- Hangs a transponder reader close to the floor, inside the front of a driverless vehicle.
- Datum: the inner face of the upright front plate, on the reader's centreline, at floor level.
- Front plate: two M6 threads at ±30 across, 100 high. A window in it starts at 130 high.
- Reader: 80 × 80 × 40, 0.35 kg, centred 60 behind the plate, with its top at 65 high. Two M5 threads in its top at ±30 across; a lead stub 14 across rises from the middle.
- The reader must look down with nothing under it.
- Floor shocks to 3 g; splashes from below.
- One per vehicle, 40 a year.

An angle with one fold does the job: an upright leg on the front plate and a shelf reaching back over the reader, which hangs underneath with a clear view of the floor.

The load is about 10 N with shocks. At 60 mm that is under 5 MPa in 3 mm sheet, so the thickness is there to keep the shelf from trembling. The bracket is 90 wide, 5 mm more than the reader on each side. The shelf runs 90 back, and the leg stops at 115 high, 15 below the window.

The shelf has two 5.5 mm holes for the reader's screws, put in from above, and an 18 mm hole for its lead. The leg has two 6.6 mm holes. Galvanised DX51D needs no paint against splashes; it is laser cut and folded once.

CAD program (CadQuery, mm):

```python
"""Reader bracket."""

import cadquery as cq

READER_OUT = 60
READER_TOP = 65
READER_SCREWS = 60
BRACKET_T = 3
BRACKET_SCREW_Z = 100
SIDES = (1, -1)
CLEAR = {3: 3.4, 4: 4.5, 5: 5.5, 6: 6.6, 8: 9, 10: 11, 12: 13.5}

back = -READER_OUT - 30
top = BRACKET_SCREW_Z + 15
bend = 2 * BRACKET_T  # outer bend radius; the inner one is BRACKET_T

bracket = (
    cq.Workplane("YZ")
    .moveTo(back, READER_TOP)
    .lineTo(-bend, READER_TOP)
    .tangentArcPoint((0, READER_TOP + bend), relative=False)
    .lineTo(0, top)
    .lineTo(-BRACKET_T, top)
    .lineTo(-BRACKET_T, READER_TOP + bend)
    .tangentArcPoint((-bend, READER_TOP + BRACKET_T), relative=False)
    .lineTo(back, READER_TOP + BRACKET_T)
    .close()
    .extrude(45, both=True)
)

bracket_screws = (
    cq.Workplane("XZ", origin=(0, 0, BRACKET_SCREW_Z))
    .pushPoints([(s * READER_SCREWS / 2, 0) for s in SIDES])
    .circle(CLEAR[6] / 2)
    .extrude(BRACKET_T)
)
reader_holes = (
    cq.Workplane("XY", origin=(0, -READER_OUT, READER_TOP))
    .pushPoints([(s * READER_SCREWS / 2, 0) for s in SIDES])
    .circle(CLEAR[5] / 2)
    .extrude(BRACKET_T)
    .moveTo(0, 0)
    .circle(18 / 2)
    .extrude(BRACKET_T)
)

result = bracket.cut(bracket_screws).cut(reader_holes)
```
